A folding massage chair stands at the front on this piece, which joins two feet to the chair's upright. Take the middle of its top crosspiece, on the axis, as datum. The upright, a 25 mm square tube, straddles the crosspiece there and is welded to it. Centred 130 mm to each side, the 30 mm wide skid of a knee rest lies on the straight top face; a hook in front and a rib behind leave room for 20 mm front to back. The leg ends lie 306 mm below the datum and 450 to 550 mm apart, and each takes a rubber foot with a 17 mm square plug. In use the whole piece leans 13.5°. A client climbing on may put 1,200 N on one knee rest, directly above the crosspiece. It is used indoors, and 3,000 are needed a year.

One bent tube gives both legs and the crosspiece without a corner weld. The hooks fix 20 mm outside and the foot plugs 17 mm inside, so the section is 20 x 1.5 mm square tube.

With 1,200 N at 130 mm off centre, the nearer foot carries 1,200 x 381 / 502 = 911 N. Under the load that makes 911 x 121 = 110 Nm, or about 190 MPa on 582 mm³. The 13.5° lean adds bending and twist, which leaves no margin in S235, so the tube is S355.

The two bends are drawn over a mandrel at 60 mm radius, three times the tube's width, to keep the walls from collapsing. The crown is straight for 330 mm, so each skid ends 20 mm before a bend. Bends of 84° instead of 90° splay the legs and set the feet 502 mm apart. The straight legs, about 254 mm long, leave a true bore for the plugs.

The part in FreeCAD (millimetres):

```python
"""Front bow."""

import FreeCAD as App
import Part
from FreeCAD import Vector
from math import cos, radians, sin

TUBE = 20
BOW_WALL = 1.5
CORNER, BEND_R = 3, 60  # tubes: outside corner, centre-line radius of every bend
SPINE_LEAN, STRUT_LEAN, REAR_X = 25, 13.5, 520
BOW_FLAT, BOW_BEND, REAR_BOW = 330, 84, 205
FOOT_R = 14
PIVOT_AT = 773
PIVOT_OFF = 35
EAR = 16
KEEPER_T = 3
X, Y = Vector(1, 0, 0), Vector(0, 1, 0)
spine = App.Placement(Vector(REAR_X, 0, FOOT_R), App.Rotation(Y, -SPINE_LEAN))
upright = App.Rotation(Y, SPINE_LEAN + STRUT_LEAN)
strut = spine * App.Placement(Vector(-PIVOT_OFF, 0, PIVOT_AT), upright)
shin = spine * App.Placement(Vector(0, 0, REAR_BOW + TUBE / 2 + EAR), upright)
shin_on_strut = (strut.inverse() * shin).Base
STRUT_DOWN = -shin_on_strut.z - EAR + KEEPER_T
FEET_DOWN = (strut.Base.z - FOOT_R) / cos(radians(STRUT_LEAN))
FRONT_BOW = FEET_DOWN - STRUT_DOWN - TUBE / 2


def rounded_square(size, radius):
    """A square face in the XZ plane, centred, with rounded corners."""
    half = size / 2
    flat = half - radius
    mid = flat + radius * sin(radians(45))
    edges = []
    for i in range(4):
        turn = App.Rotation(Vector(0, -1, 0), 90 * i)
        a, b, c, d = [
            turn.multVec(Vector(x, 0, z))
            for x, z in ((half, -flat), (half, flat), (mid, mid), (flat, half))
        ]
        edges.append(Part.LineSegment(a, b).toShape())
        edges.append(Part.Arc(b, c, d).toShape())
    return Part.Face(Part.Wire(edges))


def square_tube(size, wall):
    bore = rounded_square(size - 2 * wall, CORNER - wall)
    return rounded_square(size, CORNER).cut(bore).Faces[0]


def leg(high):
    """The straight length of a bow's leg."""
    bend = radians(BOW_BEND)
    return (high - BEND_R * (1 - cos(bend))) / sin(bend)


high = FRONT_BOW
wall = BOW_WALL

bend = radians(BOW_BEND)
profile = square_tube(TUBE, wall)

# flat top
top = profile.translated(Vector(0, -BOW_FLAT / 2, 0)).extrude(Vector(0, BOW_FLAT, 0))

# bend and leg of one side
start = profile.translated(Vector(0, BOW_FLAT / 2, 0))
centre = Vector(0, BOW_FLAT / 2, -BEND_R)
elbow = start.revolve(centre, -X, BOW_BEND)
straight = start.rotated(centre, -X, BOW_BEND).extrude(
    Vector(0, cos(bend), -sin(bend)) * leg(high)
)

side = [elbow, straight]
other_side = [s.mirror(Vector(0, 0, 0), Y) for s in side]

result = top.multiFuse(side + other_side).removeSplitter()
Part.show(result)
```
